- Job: a glowing ring round the top of a trainer's body, which shows its state from any side.
- Datum: the shell's flat top, z = 0, on the body's upright axis.
- Shell: a roof 2.5 thick with an opening of 66 radius. At the rear is a notch 2.7 wide, reaching out to 67.6 radius.
- Lamp board: a flat ring, 51.2 to 64 radius, 1 thick, top at z = -4.5, glued to this part. Its LEDs stand up to 1.4 high outside 59 radius. It has a rear notch 2.6 wide, reaching in to 62.4 radius. Sensors on it must keep their angle to the shell.
- Deck: a flange of 63.5 radius, underside at z = 0, top at z = 2, screwed down to the drive below. A foam gasket, 58 to 63 radius and 2 thick, must be squeezed to 1.4 under it and press this part onto the shell.
- Nothing may stand above the deck.
- Dry rooms; wiped by hand. 4,000 a year.

The ring must pass light, spread it and carry the gasket's pressure, so it is one moulding in diffusing polycarbonate.

In section it is a step. The outer flange lies on the shell from 66 to 71 mm radius and is 1.7 mm high, just under the deck's top. It is the part that people see. A skirt of 65.65 mm radius centres it in the opening.

Inside, a floor 1.6 mm thick carries the gasket at z = -1.4, which gives the 1.4 mm asked for. The deck's pressure passes through this floor to the flange and holds the ring on the shell without screws of its own.

A narrow rim at 57 to 58.8 mm radius reaches down to the lamp board. It leaves 1.5 mm between board and floor for the LEDs, which shine into the floor from below.

At the rear, a key 2.4 mm wide runs down through both notches. It sets the board's sensors to the shell and is hidden under the flange.

The model, in build123d:

```python
"""Light ring. Heights count from the table under the body: the shell's top, z = 0 in the brief, is at z = 146 here."""

import math
from build123d import *

SHELL_TOP = 146
MOUTH_R = 66  # opening for the light ring
RING_R = 71
RING_TOP = 147.7
DECK_R = 63.5
RING_KEY_R, RING_KEY_SIZE = 65, (5, 2.4)  # at the rear; it clocks the lamp board's sensors to the shell
GASKET_Z = SHELL_TOP - 1.4
LAMP_BOARD_T = 1
LAMP_BOARD_TOP = 141.5
UP = (Align.CENTER, Align.CENTER, Align.MIN)
CUT = Mode.SUBTRACT


def lean(height, degrees):
    return height * math.tan(math.radians(degrees))


def section(*points):
    """Half section (radius, height) of a round piece."""
    with BuildSketch(Plane.XZ) as half:
        Polygon(*points, align=None)
    return half.sketch


def boss(d, root, tip, draft=1.0, mode=Mode.ADD):
    """A round boss, or a cored hole, d across at the height tip and widening toward root."""
    wide = d / 2 + lean(abs(tip - root), draft)
    with Locations((0, 0, min(root, tip))):
        if draft:
            Cone(*((wide, d / 2) if root < tip else (d / 2, wide)), abs(tip - root), align=UP, mode=mode)
        else:
            Cylinder(d / 2, abs(tip - root), align=UP, mode=mode)


def ring_key(grow):
    with BuildSketch() as key:
        with Locations((0, RING_KEY_R)):
            SlotOverall(*(size + 2 * grow for size in RING_KEY_SIZE), rotation=90)
    return key.sketch


inner, skirt, low = DECK_R + 0.5, MOUTH_R - 0.35, GASKET_Z - 1.6
with BuildPart() as ring:
    revolve(section((RING_R, SHELL_TOP), (RING_R, RING_TOP - 0.5), (RING_R - 0.5, RING_TOP), (inner, RING_TOP), (inner, GASKET_Z), (57, GASKET_Z), (56.9, LAMP_BOARD_TOP), (58.7, LAMP_BOARD_TOP), (58.8, low), (skirt - 0.45, low), (skirt - 0.05, low + 0.4), (skirt, SHELL_TOP)), Axis.Z)
    extrude(Pos(0, 0, SHELL_TOP) * ring_key(0), LAMP_BOARD_TOP - LAMP_BOARD_T - SHELL_TOP, taper=0.6)
    boss(2 * inner, RING_TOP, GASKET_Z, 1, CUT)

result = ring.part
```
